This small plug closes a clean-gas valve: it is pressed with up to 138 N onto a steel seat, a 30° cone that narrows from 4.5 mm at the seat plane to a 4.0 mm orifice. It sits in a steel pocket of 6.8 mm bore whose floor is 3.5 mm above the seat plane, and a 0.4 mm steel rim, starting 1.5 mm above that plane, is folded inward at 45° to keep it there. Two 1 mm holes through the pocket's wall, centred 3.2 mm above the seat plane, open the room behind the plug to the valve's chamber. It must seal nitrogen, argon and helium from vacuum to 8.6 bar at −23 to 93 °C, through millions of closings, without shedding particles or trapping gas; 5,000 are needed a year.

The seat is a ring of only 3.3 mm², so 138 N presses it with about 41 MPa. PCTFE is soft enough to bed into the steel at that pressure, is clean in dry gas, and creeps less than PTFE. It is turned from rod, which needs no mould.

The face is a cone at the seat's own 30°, from 3.0 to 5.6 mm across. It overlaps the seat on both sides, so a little sideways error still seals. The flat end reaches only 0.43 mm below the seat plane, so it soon clears the orifice when lifted.

The body is 6.86 mm, a press fit of 0.06 mm in the pocket. Between 0.9 and 1.5 mm above the seat plane it widens at about 45°, and the folded rim lies on that slope. The top edge is chamfered 0.3 mm, which leaves a ring of room that leads to the two vent holes, so the press fit shuts no gas in.

The part in FreeCAD (millimetres):

```python
"""Tip."""

import math
import FreeCAD as App
import Part
from FreeCAD import Vector

EDGE = 0.3  # broken edges
SEAT_D = 4.5
SEAT_CONE = 30
TIP_D, TIP_PRESS, TIP_L, TIP_FLAT_D, TIP_NOSE_D = 6.8, 0.06, 3.5, 3, 5.6
TIP_NOSE_AT, TIP_SHOULDER_AT = 0.9, 1.5


def half_section(*corners):
    """Half the section of a turned piece, from (diameter, height) pairs."""
    points = [Vector(d / 2, 0, z) for d, z in corners]
    return Part.Face(Part.makePolygon(points + points[:1]))


def rise(d, angle):
    """Height of a cone that widens by d, at this angle to the face."""
    return d / 2 * math.tan(math.radians(angle))


flat = -rise(SEAT_D - TIP_FLAT_D, SEAT_CONE)
section = half_section((0, flat), (TIP_FLAT_D, flat), (TIP_NOSE_D, rise(TIP_NOSE_D - SEAT_D, SEAT_CONE)), (TIP_NOSE_D, TIP_NOSE_AT),
                       (TIP_D + TIP_PRESS, TIP_SHOULDER_AT), (TIP_D + TIP_PRESS, TIP_L - EDGE),
                       (TIP_D + TIP_PRESS - 2 * EDGE, TIP_L), (0, TIP_L))
tip = section.revolve(Vector(0, 0, 0), Vector(0, 0, 1), 360)

result = tip
Part.show(result)
```
